In each joint of a robot's tail, this part holds the servo and one end of the hinge. Datum: the hinge axis at mid-height; x points to the tail's tip.

- Servo: body 40.4 x 20 mm, front end at x = 10.1. Its ears rest at z = 9, with 26.7 mm of body below. Four M4 screws at x = 14.65 and -34.85, y = ±5. The lead leaves the front at z = -13.7.
- Previous link: flat face at x = -53, M4 screws at z = ±14, 4 mm dowels standing out 5 mm at z = ±7.
- Idler bearing: inner ring 5.8 mm across, top at z = -24.7, held by a shoulder screw with a 4 mm shank and M3 thread. Only that ring may touch.
- A cover is fixed by an M3 screw along x, at x = 20, z = 3.
- The opposite fork swings ±83 degrees, with inner faces at z = ±26.
- Stall torque 4.5 N m. 45 a year.

The ears react the 4.5 N m as a pair of side forces, 4.5 / 0.0495 = 91 N each, and servo and idler must share one axis. That calls for one stiff piece, milled from 6061 plate lying on its side, so that a single profile cut makes the whole outline.

It is as wide as the servo, 20 mm. The bed has 0.3 mm of play at the ends and below, so the servo hangs on its ears and can be lined up before its screws are tightened. Round reliefs of 3.5 mm radius in the bed's corners let a 7 mm cutter through.

A slot 7 mm high lets the lead out at the front. It leaves the front leg 7.5 x 6.1 mm at its weakest, where 91 N at 23.5 mm gives about 37 MPa.

The floor is 6.7 mm thick: a 4 mm pilot bore centres the shoulder screw, with 5.4 mm of M3 thread above. A shallow ring milled round the bore leaves a land of 5.8 mm for the inner ring alone.

The part in FreeCAD (millimetres):

```python
"""Servo cradle."""

import math

import FreeCAD as App
import Part
from FreeCAD import Vector

PITCH = 136  # joint to joint
THREAD = {3: (0.5, 3.4, 4), 4: (0.7, 4.5, 5.6)}
LEAD_IN = 0.5
DOWEL_DRILL = 3.8
DOWEL_SLIP = 4.03
DOWEL_OUT = 5
MID = PITCH / 2
SERVO_L = 40.4
SERVO_W = 20
SERVO_NOSE = 10.1
SERVO_DOWN = 26.7
EAR_PITCH = (49.5, 10)
SERVO_MID = SERVO_NOSE - SERVO_L / 2
EAR_HOLES = [(SERVO_MID + x * EAR_PITCH[0] / 2, y * EAR_PITCH[1] / 2) for x in (-1, 1) for y in (-1, 1)]
HORN_TOP = 17
YOKE_SPAN = 52
EAR_Z = YOKE_SPAN / 2 - HORN_TOP
BEARING_BORE = 4
BEARING_LIP = 0.8
INNER_RING_D = 5.8
BEARING_FLOAT = 0.5
BLOCK_L = 30
BACK = MID - BLOCK_L / 2  # joint axis to the cradle's back
TIES, DOWELS = [(0, 14), (0, -14)], [(0, 7), (0, -7)]  # y, z of the screws that tie the cradle to the previous link, and of the dowels that centre it
CRADLE_FRONT, CRADLE_LUG, CRADLE_TOP, SERVO_PLAY, CORNER_R = 20, 12, 19, 0.3, 3.5
CRADLE_BOTTOM, CRADLE_FLOOR = BEARING_LIP + BEARING_FLOAT - YOKE_SPAN / 2, EAR_Z - SERVO_DOWN - SERVO_PLAY
LEAD_SLOT_H, LEAD_SLOT_DEPTH = 7, 12.5
RING_RELIEF_D, RING_RELIEF_DEPTH = 14, 0.5
PIN_PILOT = 1
PIN_SEAT = PIN_PILOT + 0.3
TAPPED = {"ear": 11, "tie": 14, "tube": 8.5, "board": 7, "cap": 9.5, "knuckle": 6}  # depths of thread
KNUCKLE_SCREW_Z = 3


def tap_hole(d, depth, start, direction):
    """A blind tapped hole from start along direction: the thread, and the tap drill 3 pitches deeper."""
    pitch = THREAD[d][0]
    thread = Part.makeCylinder(d / 2, depth, start, direction)
    return thread.fuse(Part.makeCylinder((d - pitch) / 2, depth + 3 * pitch, start, direction))


def dowel_hole(d, depth, start, direction):
    """A blind reamed hole from start along direction for a pin that goes in by depth; the drill goes deeper."""
    reamed = Part.makeCylinder(d / 2, depth + LEAD_IN, start, direction)
    return reamed.fuse(Part.makeCylinder(DOWEL_DRILL / 2, depth + 3 * LEAD_IN, start, direction))


def cradle_outline():
    """The cradle seen from the side, with a relief at each corner of the servo's bed."""
    rear, front = SERVO_NOSE - SERVO_L - SERVO_PLAY, SERVO_NOSE + SERVO_PLAY
    lug = CRADLE_LUG - BACK
    r = CORNER_R

    def corner(x, z):
        return [Vector(x, -SERVO_W / 2, z)]

    def arc(x, z, start, end):
        angles = [math.radians(a) for a in (start, (start + end) / 2, end)]
        return [Vector(x + r * math.cos(a), -SERVO_W / 2, z + r * math.sin(a)) for a in angles]

    path = [
        corner(-BACK, CRADLE_BOTTOM),
        arc(CRADLE_FRONT - r, CRADLE_BOTTOM + r, -90, 0),
        corner(CRADLE_FRONT, EAR_Z),
        corner(front, EAR_Z),
        arc(front, CRADLE_FLOOR + r, 90, -90),
        arc(rear, CRADLE_FLOOR + r, 270, 90),
        corner(rear, EAR_Z),
        arc(lug + r, EAR_Z + r, 270, 180),
        arc(lug - r, CRADLE_TOP - r, 0, 90),
        corner(-BACK, CRADLE_TOP),
    ]
    edges = []
    for points, following in zip(path, path[1:] + path[:1]):
        if len(points) == 3:
            edges.append(Part.Arc(*points).toShape())
        edges.append(Part.LineSegment(points[-1], following[0]).toShape())
    return Part.Face(Part.Wire(edges))


X, Z = Vector(1, 0, 0), Vector(0, 0, 1)

cradle = cradle_outline().extrude(Vector(0, SERVO_W, 0))

# way out for the servo's lead
cradle = cradle.cut(Part.makeBox(CRADLE_FRONT, LEAD_SLOT_DEPTH, LEAD_SLOT_H,
                                 Vector(SERVO_NOSE, SERVO_W / 2 - LEAD_SLOT_DEPTH, CRADLE_FLOOR)))

holes = [tap_hole(4, TAPPED["ear"], Vector(x, y, EAR_Z), -Z) for x, y in EAR_HOLES]
holes += [tap_hole(4, TAPPED["tie"], Vector(-BACK, y, z), X) for y, z in TIES]
holes += [dowel_hole(DOWEL_SLIP, DOWEL_OUT, Vector(-BACK, y, z), X) for y, z in DOWELS]
holes.append(tap_hole(3, TAPPED["knuckle"], Vector(CRADLE_FRONT, 0, KNUCKLE_SCREW_Z), -X))
for hole in holes:
    cradle = cradle.cut(hole)

# only the bearing's inner ring touches
bottom = Vector(0, 0, CRADLE_BOTTOM)
relief = Part.makeCylinder(RING_RELIEF_D / 2, RING_RELIEF_DEPTH, bottom)
cradle = cradle.cut(relief.cut(Part.makeCylinder(INNER_RING_D / 2, RING_RELIEF_DEPTH, bottom)))

cradle = cradle.cut(Part.makeCylinder(BEARING_BORE / 2, PIN_SEAT, bottom))
cradle = cradle.cut(Part.makeCylinder(1.5, CRADLE_FLOOR - CRADLE_BOTTOM, bottom))

result = cradle.removeSplitter()
Part.show(result)
```
